Steam must not get at the back-up cells in the side of a robot's base. Please design the seal between the cell compartment's cover and the casting.

Datum: y and z on the machined side face, with z up from the bench.
- The cover's rim is a rectangle from y = -38 to 38 and z = 19 to 127, with 8 mm corners. Its wall is 2 mm thick.
- Rigid sleeves, 5.5 mm across, pass through at (±31, 27) and (±31, 119). They hold the cover 1 mm off the face. Round each, the cover has a solid boss about 12 mm across, level with its rim.
- The cell holder's flange lies on the same face, 42 mm wide, from z = 32 to 114. A pull ribbon beside it reaches y = 31. Both must stay free.

The cover comes off whenever cells are changed. One per robot, 1,500 a year.

A gap of 1 mm calls for something soft that springs back after each change of cells. Closed-cell EPDM foam does that and takes up no water. Sheet of 1.5 mm is squeezed by a third.

The outside matches the cover's rim. A strip 5 mm wide lies under the 2 mm wall with room for misplacement, and leaves a window of 66 x 98 mm. The holder's flange clears it, and the ribbon at y = 31 has 2 mm to the edge at 33.

At the four sleeves the strip widens into 12 mm tabs with 6 mm holes. That leaves 3 mm of foam on the inner side of each hole, and 0.25 mm of play round the sleeve. The shape is flat, so a steel-rule die cuts it in one stroke.

CAD program (CadQuery, mm):

```python
"""Battery gasket. The machined side face lies at x = 87, measured from the middle of the base; y and z are the brief's."""

import cadquery as cq

FOAM = 1.5

HATCH = cq.Plane(origin=(87, 0, 0), xDir=(0, 1, 0), normal=(1, 0, 0))
HATCH_SCREWS = [(y, z) for y in (-31, 31) for z in (27, 119)]
LIMITER_D = 5.5

outside = (
    cq.Workplane(HATCH)
    .center(0, 73)
    .rect(76, 108)
    .extrude(FOAM)
    .edges("|X")
    .fillet(8)
)
inside = cq.Workplane(HATCH).center(0, 73).rect(66, 98).extrude(FOAM)
screw_pads = cq.Workplane(HATCH).pushPoints(HATCH_SCREWS).circle(12 / 2).extrude(FOAM)
screw_holes = cq.Workplane(HATCH).pushPoints(HATCH_SCREWS).circle((LIMITER_D + 0.5) / 2).extrude(FOAM)

result = outside.cut(inside).union(screw_pads).cut(screw_holes)
```
